On the left side of a delivery robot, this panel bridges the gap between the tub's rim and the upper frame, and it also carries the mast. Take the outside of the rim's top edge, level with the mast, as datum. The rim is almost straight (3,000 mm radius), and the frame's underside is 70 mm higher, with a sponge tape, 3 mm wide and 1.5 mm thick, from 6.2 to 9.2 mm inward, and M4 screws 13 mm inward, at 40 mm ahead, 40 mm behind and 200 mm behind. The neighbouring masks end 68 mm ahead and 235 mm behind. The mast's foot is a 50 mm disc, centred 22 mm above the rim with its back 6.3 mm outside it; three M4 screws sit at 16 mm radius, ahead, below and behind, and a 2 mm lead passes its centre. A snagged mast loads it with 6.3 N·m. It lives outdoors, and we make 80 a year.

A snag on the mast is the only real load, so the panel grows a solid pad there. It is 50 mm across and 13 mm thick, and its face stands proud of the panel so that the disc sits flat on a curved side. Tipping the mast pulls on two of the inserts with about 120 N each. The pad is cut away behind the tub's rim, and a 6 mm hole lets the lead through.

Pad, inward flange and bosses make undercuts, and 80 pieces don't pay for a mould. I print it in PA12 powder, painted.

The skin is 2 mm where it laps over the rim, and between 5 and 6 mm above. The flange is 3 mm thick, with a groove that lets the sponge tape seal while the plastic grows with heat. Three 13 mm bosses under it take M4 inserts.

Both ends stop 1 mm short of the masks, which leaves a joint for sealant.

CAD program (CadQuery, mm):

```python
"""Band panel left.

The origin is on the floor amid the robot's wheels: z is up, the front is -x, the left is -y.
The brief's datum, on the rim level with the mast, is at (0, -307.7, 611).
"""

import math
import cadquery as cq

GASKET = 1
SPONGE = 1.5 * GASKET
HALF_W, WIDEST_X = 308, 40
SIDE_R = 3000
TUB_TOP = 611
WALL = 3
BAND_Z, FRAME_Z = 604, 681
PANEL_ROWS = [(BAND_Z + 2, -3), (615, -3), (FRAME_Z, 3)]
BAND_JOINT = 1  # filled with sealant, between the band's sections and round the tub
BAND_ROOM = [(BAND_Z + 2, -BAND_JOINT), (614, -BAND_JOINT), (628, 4), (FRAME_Z - WALL, 8)]
FRONT_MASK_X = -68
REAR_MASK_X = 235
FOOT_Y = -314
FOOT_Z = 633
FOOT_D = 50
FOOT_SCREW_R = 16
SIDE_Y = SIDE_R - HALF_W  # the centre of the left side's curve

BOSS_INSET, BOSS_D, FRAME_TAPE_INSET, FRAME_TAPE_W = 13, 13, 6.2, 3
SIDE_BOSSES = [
    (x, SIDE_Y - math.sqrt((SIDE_R - BOSS_INSET) ** 2 - (x - WIDEST_X) ** 2)) for x in (-40, 40, 200)
]


def side_disc(z, inset):
    """A circle along the left side, set in by so much."""
    return cq.Workplane("XY", origin=(WIDEST_X, SIDE_Y, z)).circle(SIDE_R - inset)


def tape_groove(play=0.2):
    return (
        side_disc(FRAME_Z - GASKET, FRAME_TAPE_INSET - play)
        .circle(SIDE_R - (FRAME_TAPE_INSET + FRAME_TAPE_W + play))
        .extrude(SPONGE)
    )


# The band laps over the tub below, and has a flange with screw bosses above.
flange = [(FRAME_Z, BOSS_INSET + 1), (FRAME_Z - WALL, BOSS_INSET + 1)]
section = [(SIDE_R - inset, z) for z, inset in PANEL_ROWS + flange + BAND_ROOM[::-1]]
x0, x1 = FRONT_MASK_X + BAND_JOINT, REAR_MASK_X - BAND_JOINT
zone = cq.Workplane("XY").box(x1 - x0, 500, 1000, centered=False).translate((x0, -500, 0))
bosses = cq.Workplane("XY", origin=(0, 0, FRAME_Z)).pushPoints(SIDE_BOSSES)

panel = (
    cq.Workplane("XZ", origin=(WIDEST_X, SIDE_Y, 0))
    .polyline(section)
    .close()
    .revolve(360, (0, 0, 0), (0, 1, 0))
    .intersect(zone)
    .union(bosses.circle(BOSS_D / 2).extrude(-10))
    .cut(bosses.circle(2.5).extrude(-8.5))
    .cut(tape_groove())
)

# the mast foot's pad
foot_seat = cq.Workplane("XZ", origin=(0, FOOT_Y, FOOT_Z))
tub_room = side_disc(BAND_Z - 1, -BAND_JOINT).extrude(TUB_TOP + 1 - (BAND_Z - 1))
pad = foot_seat.circle(FOOT_D / 2).extrude(-13).cut(tub_room)

panel = (
    panel.union(pad)
    .cut(foot_seat.circle(3).extrude(20, both=True))
    .cut(foot_seat.polarArray(FOOT_SCREW_R, 180, 180, 3).circle(2.5).extrude(-8.5))
)

result = panel
```
